The first reduction in our micro servo needs its large gear. The motor's pinion drives it: 7 teeth, module 0.3, 20° pressure angle, profile shift +0.55, on an axis 5.85 away. The motor gives at most 3.5 mN·m and 33,000 rpm.

Your gear sits on a small steel pinion that turns on the same axis and carries the torque on. That pinion's lower end is a stub of eight turned-down teeth, 2.6 across the tips and 0.5 long, and the gear has to be fixed to it for good. These teeth have module 0.3, 20° pressure angle and profile shift +0.55, and are thinned by 0.025 for backlash. With z = 0 at the deck below, the stub runs from z 0.2 to 0.7, and the next gear sweeps over yours at z 1.0. The case leaves a round room 10.1 across. It runs in grease. Every gram counts in this product. Quantity: 100,000 a year.

Centre distance and module fix the tooth count: 2 × 5.85 / 0.3 = 39, less the pinion's 7, leaves 32. The pinion is shifted out by 0.55, so the wheel is shifted in by the same amount. That also brings it down to 9.9 across; unshifted it would be 10.2 and foul the 10.1 room.

The tooth force is only 3.5 mN·m / 1.05 mm = 3.3 N, so a 0.5 face is enough. It matches the stub and leaves 0.3 to the gear above. Aluminium 7075 carries this easily and keeps the fast-turning mass low.

The bore is broached to the stub's eight teeth, 0.015 tight across the tips, so the torque passes through teeth and not through friction alone on half a millimetre of length. The broach's flanks follow the stub's involute, 0.005 tight on each side. Straight flanks would overlap the stub's curved ones by 0.023 each halfway up, enough to crush the aluminium between the teeth. The blank is turned from bar, broached, and then hobbed on that bore, so the teeth run true to it.

The model, in CadQuery:

```python
"""First wheel. Its underside lies on z = 0, which is 0.2 above the deck."""

from math import acos, cos, pi, radians, sin, tan
import cadquery as cq

MODULE = 0.3


class Mesh:
    def __init__(self, pinion, wheel, face, angle, shift, addendum, backlash):
        self.pinion, self.wheel, self.face = pinion, wheel, face
        self.angle, self.shift = angle, shift
        self.addendum, self.backlash = addendum, backlash


MESH_1, MESH_2 = Mesh(7, 32, 0.5, 20, 0.55, 0.8, 0.06), Mesh(8, 32, 0.6, 20, 0.55, 0.8, 0.05)
STUB_D, STUB_PILOT, STUB_PRESS = 2.6, 2.2, 0.02


def polar(r, angle):
    return r * cos(angle), r * sin(angle)


class Teeth:
    def __init__(self, count, shift, angle, addendum, thinning):
        self.count, self.shift, self.angle = count, shift, angle
        self.addendum, self.thinning = addendum, thinning


def pinion_teeth(mesh):
    return Teeth(mesh.pinion, mesh.shift, mesh.angle, mesh.addendum, mesh.backlash / 2)


def wheel_teeth(mesh):
    return Teeth(mesh.wheel, -mesh.shift, mesh.angle, 1, mesh.backlash / 2)


def tip_r(teeth):
    return MODULE * (teeth.count / 2 + teeth.addendum + teeth.shift)


def root_r(teeth):
    return MODULE * (teeth.count / 2 - 1.25 + teeth.shift)


def base_r(teeth):
    return MODULE * teeth.count / 2 * cos(radians(teeth.angle))


def half_tooth(r, teeth):
    """Half the angle, in radians, that an involute tooth takes up at radius r."""
    a, b = radians(teeth.angle), acos(min(1, base_r(teeth) / r))
    return (pi / 2 + 2 * teeth.shift * tan(a) - teeth.thinning / MODULE) / teeth.count + tan(a) - a - tan(b) + b


def tooth_gaps(teeth, height):
    """All gaps of a spur gear that has a tooth on +x."""
    root, out = root_r(teeth), tip_r(teeth) + MODULE / 20
    start = max(root, base_r(teeth))
    flank = [(r, pi / teeth.count - half_tooth(r, teeth)) for r in (root, *(start + (out - start) * (k / 5) ** 1.5 for k in range(6)))]
    left, right = ([polar(r, side * a) for r, a in flank] for side in (1, -1))
    outline = cq.Workplane("XY").moveTo(*left[0])
    if start > root:
        outline = outline.lineTo(*left[1])
    outline = (
        outline.spline(left[2:], includeCurrent=True)
        .lineTo(out + MODULE, 0)
        .lineTo(*right[-1])
        .spline(right[-2:0:-1], includeCurrent=True)
    )
    if start > root:
        outline = outline.lineTo(*right[0])
    gap = outline.threePointArc((root, 0), left[0]).close().extrude(height).val()
    return (
        cq.Workplane("XY")
        .polarArray(0, 180 / teeth.count, 360, teeth.count)
        .eachpoint(lambda loc: gap.moved(loc))
    )


def stub_outline(mesh):
    """The broach for a wheel's bore: the turned-down teeth of that mesh's pinion, which are tight on tips and flanks."""
    teeth, inner = pinion_teeth(mesh), STUB_PILOT / 2
    outer = (STUB_D - STUB_PRESS) / 2 / cos(half_tooth(STUB_D / 2, teeth))
    # Both flanks follow the stub's involute, which starts at its base circle
    start = max(inner, base_r(teeth))
    radii = [inner, *(start + (outer - start) * (k / 5) ** 1.5 for k in range(6))]
    corners = [(r, -1) for r in radii] + [(r, 1) for r in reversed(radii)]
    return [polar(r, 2 * pi * k / teeth.count + side * (half_tooth(r, teeth) - STUB_PRESS / 4 / r)) for k in range(teeth.count) for r, side in corners]


mesh = MESH_1
pinion_mesh = MESH_2

teeth = wheel_teeth(mesh)
bore = (
    cq.Workplane("XY")
    .circle(STUB_PILOT / 2)
    .extrude(mesh.face)
    .union(cq.Workplane("XY").polyline(stub_outline(pinion_mesh)).close().extrude(mesh.face))
)
result = (
    cq.Workplane("XY")
    .circle(tip_r(teeth))
    .extrude(mesh.face)
    .cut(tooth_gaps(teeth, mesh.face))
    .cut(bore)
)
```
